The cylinder of an air gripper is open at its base, and this part closes it. All heights are from the base plane, upwards.

The mouth is 19.74 mm in diameter up to 2.75 mm, then narrows in a cone to the 19.05 mm bore at 3.35 mm. A spiral retaining ring in a groove 0.9 mm wide supports you from below; its upper face is at 1.49 mm. The piston comes down on you and must stop at 5.29 mm. An air groove begins in the bore at 4.75 mm, so seal below that.

The pressure is 6.9 bar, which pushes you on to the ring with 197 N. For service the ring is taken out and you are blown out with air; you must not catch in the ring's groove on the way. Needed: 1,500 a year.

Ring and piston stop fix the thickness: 5.29 - 1.49 = 3.8 mm. As a plain disc it would see about 5 MPa from the air, so strength decides nothing and 6061-T6 turned from bar is enough.

The outside follows the mouth of the cylinder. A flange of 19.66 mm fills the mouth, a cone matches the bore's cone, and a plug of 18.97 mm enters the bore. About 0.2 mm of end play is left, so that the retaining ring always finds its groove.

The flange is 1.1 mm long. The ring's groove is 0.9 mm wide, so the flange bridges it and cannot drop in when the cap is blown out.

The O-ring groove is 1.3 mm wide and lies from 3.39 to 4.69 mm above the base, between the end of the cone and the air groove. It takes a 17 x 1 ring. The inner edge is chamfered to enter the bore.

The part in CadQuery (millimetres):

```python
"""Cap. Z runs inwards from its outer face, which lies 1.49 mm above the base plane."""

import cadquery as cq

INCH = 25.4
MOUTH_D = 19.74
RING_GROOVE_W = 0.9
BORE_D = 0.75 * INCH  # anodised and polished
BORE_LEAD = 0.6  # a cone that leads the seals in and seats the cap
STATIC_W, STATIC_DEPTH = 1.3, 0.77  # static seals, squeezed 22 % as stretched
CAP_T = 3.8
CAP_PLAY = 0.08
CAP_FLANGE = RING_GROOVE_W + 0.2  # too long to drop into the ring's groove when the cap is blown out for service
CAP_GROOVE_Z = 1.9
CAP_EDGE = 0.3


def cap_profile():
    """Radius and height along the cap's outside, from its outer face in, without the groove."""
    flange, r = (MOUTH_D - CAP_PLAY) / 2, (BORE_D - CAP_PLAY) / 2
    return [(flange, 0), (flange, CAP_FLANGE), (r, CAP_FLANGE + BORE_LEAD), (r, CAP_T - CAP_EDGE), (r - CAP_EDGE, CAP_T)]


groove = (
    cq.Workplane("XY", origin=(0, 0, CAP_GROOVE_Z))
    .circle(BORE_D / 2 + STATIC_DEPTH)
    .circle(BORE_D / 2 - STATIC_DEPTH)
    .extrude(STATIC_W)
)

cap = (
    cq.Workplane("XZ")
    .polyline([(0, 0), *cap_profile(), (0, CAP_T)])
    .close()
    .revolve(360, (0, 0, 0), (0, 1, 0))
    .cut(groove)
)

result = cap
```
